Please design the stop that keeps a multicopter's long beam from sliding through its fork. It hangs under the beam and meets the inner side of the fork's lower jaw, which reaches 60 mm down from the beam.

The datum is the beam's underside, on its centreline, 30.5 mm from the jaw. x runs along the beam and y across. The beam is 60 mm wide, with two T-slots 8.2 mm wide at y = ±10. Key holes of 6.5 mm pass right through it at x = ±10 in both slots. A stop on top of the beam is screwed down at (-10, -10) and (10, 10), and its keys must come up through your part. The other two holes are yours.

Leave 0.5 mm to the jaw. Beam and motors weigh 21 kg, and a 3 g bump gives 620 N along the beam, which this stop may have to hold alone. People can touch its lower end. We need 8 a year.

The stop has to hold 620 N along the slots, so friction must do it. A 60 mm length of 60 x 60 profile in 6063-T6 suits this: half its width is 30 mm, which leaves the 0.5 mm to the jaw, and it covers the jaw's full 60 mm depth.

The profile has four core holes on the same 20 mm grid as the beam's key holes. Two on one diagonal, (-10, 10) and (10, -10), are tapped M8, 15 mm deep, from the top. The other two stay open from end to end, and the keys for the upper stop pass through them. The diagonal also puts one screw in each slot, so their 30 mm clamp plates do not meet.

At a friction of 0.15 the screws need 620 / 0.15 = 4.1 kN together, or about 2.1 kN each. Some 3.5 N m of tightening gives that. The core holes come at 6.8 mm, the tapping size for M8, so the piece is sawn, then tapped in a jig. Tumbling takes the burrs off the end that hands can reach.

CAD program (CadQuery, mm):

```python
"""Lower locator. The origin is the middle of the piece: its top, z = 30, lies against the beam's underside, and x runs along the beam."""

import cadquery as cq

BEAM, PITCH = 60, 20
SLOT, LIP, WEB, EDGE_R = 8.2, 1.8, 1.5, 2
CORE, BOSS = 6.8, 11.4
CHAMBER_W, CHAMBER_FLOOR = PITCH - WEB, 9  # the T-chambers of the 60 x 60 profile
BEAM_PORT = PITCH / 2 - LIP - WEB / 2
BEAM_PORT_AT = BEAM / 2 - LIP - BEAM_PORT / 2
CORE_TAP = 15  # thread depths
LOCATOR_DOWN = BEAM
HALF = PITCH / 2


def square_section():
    """60 x 60: two T-chambers a face round a closed inner tube, which takes the arms' twist."""
    hollow = BEAM - 2 * (CHAMBER_FLOOR + WEB)
    chamber_h = CHAMBER_FLOOR - LIP
    chamber_span = BEAM - 2 * LIP - chamber_h
    slot_span = BEAM - 2 * LIP
    web_end = (hollow + WEB) / 2
    web_l, web_span = web_end - HALF, web_end + HALF
    return (
        cq.Sketch()
        .rect(BEAM, BEAM)
        .vertices()
        .fillet(EDGE_R)
        .reset()
        .rect(hollow, hollow, mode="s")
        .rarray(2 * BEAM_PORT_AT, 2 * BEAM_PORT_AT, 2, 2)
        .rect(BEAM_PORT, BEAM_PORT, mode="s")
        .reset()
        # chambers and their slots
        .rarray(chamber_span, PITCH, 2, 2)
        .rect(chamber_h, CHAMBER_W, mode="s")
        .reset()
        .rarray(PITCH, chamber_span, 2, 2)
        .rect(CHAMBER_W, chamber_h, mode="s")
        .reset()
        .rarray(slot_span, PITCH, 2, 2)
        .rect(3 * LIP, SLOT, mode="s")
        .reset()
        .rarray(PITCH, slot_span, 2, 2)
        .rect(SLOT, 3 * LIP, mode="s")
        .reset()
        # core bosses on webs
        .rarray(web_span, PITCH, 2, 2)
        .rect(web_l, WEB)
        .reset()
        .rarray(PITCH, web_span, 2, 2)
        .rect(WEB, web_l)
        .reset()
        .rarray(PITCH, PITCH, 2, 2)
        .circle(BOSS / 2)
        .circle(CORE / 2, mode="s")
        .reset()
        .clean()
    )


result = (
    cq.Workplane("XY", origin=(0, 0, -LOCATOR_DOWN / 2))
    .placeSketch(square_section())
    .extrude(LOCATOR_DOWN)
    .faces(">Z")
    .workplane(origin=(0, 0, LOCATOR_DOWN / 2))
    .pushPoints([(-HALF, HALF), (HALF, -HALF)])
    .hole(8, CORE_TAP)
)
```
